Keep paper dust out of a linear bushing and its grease in, where an 8 mm shaft slides through each end. All depths here run inward from the sleeve's end face, which nothing may pass. The mouth is 12.7 mm across; behind it a groove 13.3 mm across runs from 0.35 to 1.65 mm. Four lengthwise channels, each about 3 mm wide and 13.2 mm across over opposite ones, run out through the mouth. A steel stop ring, about 11 mm inside, lies in the groove's inner part, with its outer face at 1.1 mm, and has to be held lightly inward while still being able to move out about 0.05 mm as the parts behind it warm up.

A flat steel stiffener, 11.8 mm outside, 10 mm inside and 0.3 mm thick, is built into the inner face. The two seals of a bushing together should drag less than 5 N. Temperatures run from -10 to +70 °C, in lithium grease. The yearly number is 200,000.

Nitrile rubber stands the grease and the temperatures. It is compression moulded straight onto the primed stiffener; a pocket 0.1 mm deep centres the steel in the mould.

The lip is 7.8 mm across, 0.1 mm a side under the shaft, to wipe without much drag. It points outward to push dust away and wipes with a land 0.25 mm long. Total height is 1.05 mm, so it lies 0.05 mm inside the end face, and about flush with it once the ring has moved out.

The rim carries a bead 13.6 mm across, squeezed 0.15 mm a side in the groove. Its outer side is a slope that bears on the groove's edge between the four channels, about two thirds of the way round. The groove is deeper than the channels, so the bead still seals all round. That slope draws the seal inward, presses on the stop ring, and yields when the ring moves out. Another slope on the inner side leads the bead through the mouth. Drag is still to be measured.

CAD program (CadQuery, mm):

```python
"""Seal. z = 0 is its inner face, 1.1 mm inside the sleeve's end face, and +z points outward."""

import cadquery as cq

SHAFT_D = 8  # LM8 rod, g6 or h6, which belongs to the machine
MOUTH_D = 12.7  # the sleeve's mouth, between its four channels
END_GROOVE_D = 13.3  # takes the ring and the seal's bead
SEAL_T = 0.65
RIM_H = 0.95
RIM_W = 0.3
RIM_ROOT_D = 11.2
BEAD_D = END_GROOVE_D + 0.3
BEAD_LEAD = 0.35
BEAD_LAND = 0.1
BEAD_ROOT_D = MOUTH_D - 0.1
LIP_BORE = SHAFT_D - 0.2
LIP_TIP_D = 8.8
LIP_ROOT_D = 9.6
LIP_H = 0.4
LIP_LAND = 0.25
LIP_RELIEF_D = 8.6
PILOT_H = 0.1  # depth of the pocket that centres the washer in the mould
WASHER_D = 11.8
WASHER_BORE = 10
WASHER_T = 0.3


def make_seal_washer():
    return cq.Workplane("XY").circle(WASHER_D / 2).circle(WASHER_BORE / 2).extrude(WASHER_T)


rim, bead, tip = MOUTH_D / 2, BEAD_D / 2, SEAL_T + LIP_H
seal = (
    cq.Workplane("XZ")
    .polyline([
        (WASHER_D / 2, PILOT_H), (BEAD_ROOT_D / 2, PILOT_H), (bead, BEAD_LEAD),
        (bead, BEAD_LEAD + BEAD_LAND), (rim, RIM_H), (rim - RIM_W, RIM_H), (RIM_ROOT_D / 2, SEAL_T),
        (LIP_ROOT_D / 2, SEAL_T), (LIP_TIP_D / 2, tip), (LIP_BORE / 2, tip),
        (LIP_BORE / 2, tip - LIP_LAND), (LIP_RELIEF_D / 2, 0), (WASHER_D / 2, 0),
    ])
    .close()
    .revolve(360, (0, 0, 0), (0, 1, 0))
    .cut(make_seal_washer())
)

result = seal
```
